The floor of a ball launcher's box ties eight sides together and rests on two cross beams, 50.8 mm wide and centred 59.5 mm before and behind the middle, with tops 14 mm below the tilt axis and fixings 15 mm either side of their centre lines at 35, 120 and 225 mm left and right. From the axis's middle, upright walls stand 259 mm out with holes at axis height 40, 80 and 120 mm each side (front and rear also central); diagonal plates stand 283.9 mm out, lean outward 12° and have holes at 34 and 66 mm. Clear 10 mm pivot pins through the left and right walls, whose 16 mm shims bear on the floor's inside face there, a central 24 mm guide with three 4.2 mm screws evenly spaced on a 42 mm circle, one of them at the front, a 4 mm cord 25 mm behind and an 8 mm sensor 39 mm left; the beam ends push up with 3.4 kN, and one is made yearly.

The floor has to join eight faces at two different angles, and only one is made, so I use 2 mm 5052 sheet, laser cut and bent up on the brake. It is an octagon with eight upturned flanges. The four at the walls are 256 mm wide and bent 90°; the four at the diagonals are 148 mm wide and bent 78°, to lie flat on plates that lean 12°.

The flanges reach about 8 to 9 mm above the axis, so the rivets at axis height have metal on both sides. If the left and right flanges took all 3.4 kN, their twelve rivets would carry 283 N each.

Those two flanges have 12 mm holes for the 10 mm pins, which leaves the 16 mm shims a rim 2 mm wide to bear on. The cord's hole is also 12 mm, which leaves 4 mm all round a 4 mm cord. Eight round openings of 56 to 90 mm take out weight beside and between the beams.

The model, in build123d:

```python
"""Deck. An octagon with eight flanges turned up inside the walls and corner plates."""

import math
from build123d import *

def polar(radius, angle, about=(0, 0)):
    return about[0] + radius * math.cos(math.radians(angle)), about[1] + radius * math.sin(math.radians(angle))


def tan(angle):
    return math.tan(math.radians(angle))


def cos(angle):
    return math.cos(math.radians(angle))


def sin(angle):
    return math.sin(math.radians(angle))


SHEET = 3
THIN = 2
RIVET_HOLE = 5
CLEAR = {3: 3.4, 4: 4.5, 5: 5.5, 6: 6.6, 8: 9}
PIN_TAIL_D = 10
WALL_R, CORNER_R, LEAN = 262, 287, 12
WALL_RIVETS = (-120, -80, -40, 40, 80, 120)
CORNER_RIVETS = (-66, -34, 34, 66)
DECK_Z, DECK_RIM = -14, 9
DECK_HOLES = [(150, 0, 90), (-170, 0, 90), (0, 185, 56), (0, -185, 56), (135, 125, 80), (135, -125, 80), (-155, 115, 70), (-155, -115, 70)]
GUIDE_D = 24
GUIDE_SCREWS = [polar(21, angle) for angle in (0, 120, 240)]
GUIDE_RIVET_Y = 35
WINCH_CORD_X, WINCH_CORD_D, DRAW_SWITCH_AT = -25, 4, (0, 39)
BEAM_X = -59.5
BEAM_RIVETS = [(x, side * y) for x in (-15, 15) for side in (-1, 1) for y in (GUIDE_RIVET_Y, 120, 225)]  # from a beam's middle
DECK_RIVETS = [(end * BEAM_X + x, y) for end in (-1, 1) for x, y in BEAM_RIVETS]


def outline(*corners, mode=Mode.ADD):
    """A polygon in the current sketch; a corner is (x, y), or (x, y, radius) if it is rounded."""
    points, stations = [Vector(c[0], c[1]) for c in corners], []
    for k, (corner, here) in enumerate(zip(corners, points)):
        back, on = (points[k - 1] - here).normalized(), (points[(k + 1) % len(points)] - here).normalized()
        if len(corner) > 2 and corner[2]:
            half = back.get_angle(on) / 2
            stations.append(
                (
                    here + back * (corner[2] / tan(half)), here + (back + on).normalized() * (corner[2] / sin(half) - corner[2]),
                    here + on * (corner[2] / tan(half))
                )
            )
        else:
            stations.append((here,))
    edges = [Edge.make_three_point_arc(*s) for s in stations if len(s) > 1]
    edges += [Edge.make_line(a[-1], b[0]) for a, b in zip(stations, stations[1:] + stations[:1]) if (a[-1] - b[0]).length > 1e-6]
    add(Face(Wire(edges)), mode=mode)


def holes(diameter, *points):
    with Locations(*[tuple(p) for p in points]):
        Circle(diameter / 2, mode=Mode.SUBTRACT)


def tab(width, length, radius=4):
    """A flange's outline, from its bend outward."""
    outline((-width / 2, 0), (width / 2, 0), (width / 2, length, radius), (-width / 2, length, radius))


def bend(panel, start, end, angle, thickness, radius=None):
    """Bends the sheet along the edge start-end of the panel (the metal lies to its left; a positive angle folds toward the panel's z).
    Gives the flange's plane: its origin in the middle of the edge, y away from the bend."""
    a, b = panel.from_local_coords(tuple(start)), panel.from_local_coords(tuple(end))
    edge, half = Plane((a + b) / 2, x_dir=a - b, z_dir=panel.z_dir), (a - b).length / 2
    radius = radius or thickness
    axis = Axis(edge.from_local_coords((0, 0, thickness + radius if angle > 0 else -radius)), edge.x_dir * math.copysign(1, angle))
    section = Face(Wire.make_polygon([edge.from_local_coords((x, 0, z)) for x, z in ((-half, 0), (half, 0), (half, thickness), (-half, thickness))]))
    add(Solid.revolve(section, abs(angle), axis))
    turn = Axis((0, 0, 0), axis.direction)
    return Plane(axis.position + (edge.origin - axis.position).rotate(turn, abs(angle)), x_dir=edge.x_dir, z_dir=edge.z_dir.rotate(turn, abs(angle)))


def on(panel, *points):
    """Points of the piece, as seen in a panel's sketch."""
    return [(p.X, p.Y) for p in (panel.to_local_coords(Vector(point)) for point in points)]


CORNER_IN = CORNER_R - SHEET / cos(LEAN)
CORNER_PANEL = Plane((CORNER_IN, 0, 0), x_dir=(0, 1, 0), z_dir=(cos(LEAN), 0, -sin(LEAN)))  # inner face of a corner plate, on its diagonal
WALL_PANEL = Plane((WALL_R - SHEET, 0, 0), x_dir=(0, 1, 0), z_dir=(1, 0, 0))


def guide_holes():
    """What passes through the middle of the deck: guide, its screws, draw switch (the 8 mm sensor), and the winch cord with 4 to spare all round."""
    holes(GUIDE_D + 0.3, (0, 0))
    holes(CLEAR[4], *GUIDE_SCREWS)
    holes(8.3, DRAW_SWITCH_AT)
    holes(3 * WINCH_CORD_D, (WINCH_CORD_X, 0))


square = (WALL_R - SHEET - 2 * THIN, max(WALL_RIVETS) + 8)
slanted = (CORNER_IN + DECK_Z * tan(LEAN) - 2 * THIN * tan((90 - LEAN) / 2), max(CORNER_RIVETS) + 8)
edges = [[polar(way * half, 45 * k + 90, polar(reach, 45 * k)) for way in (-1, 1)] for k, (reach, half) in enumerate([square, slanted] * 4)]
with BuildPart() as deck:
    with BuildSketch(Plane.XY.offset(DECK_Z)):
        outline(*[point for edge in edges for point in edge])
        for x, y, diameter in DECK_HOLES:
            holes(diameter, (x, y))
        holes(RIVET_HOLE, *DECK_RIVETS)
        guide_holes()
    extrude(amount=THIN)
    for k, edge in enumerate(edges):
        flange = bend(Plane.XY.offset(DECK_Z), *edge, 90 - LEAN * (k % 2), THIN)
        panel, rivets = (CORNER_PANEL, CORNER_RIVETS) if k % 2 else (WALL_PANEL, WALL_RIVETS + (0,) * (k % 4 == 0))
        with BuildSketch(flange):
            tab(math.dist(*edge), DECK_RIM - DECK_Z - 2 * THIN)
            holes(RIVET_HOLE, *on(flange, *[(Rot(0, 0, 45 * k) * panel.location * Pos(x, 0)).position for x in rivets]))
            if k % 4 == 2:
                holes(PIN_TAIL_D + 2, *on(flange, (0, 0, 0)))
        extrude(amount=THIN)

result = deck.part
```
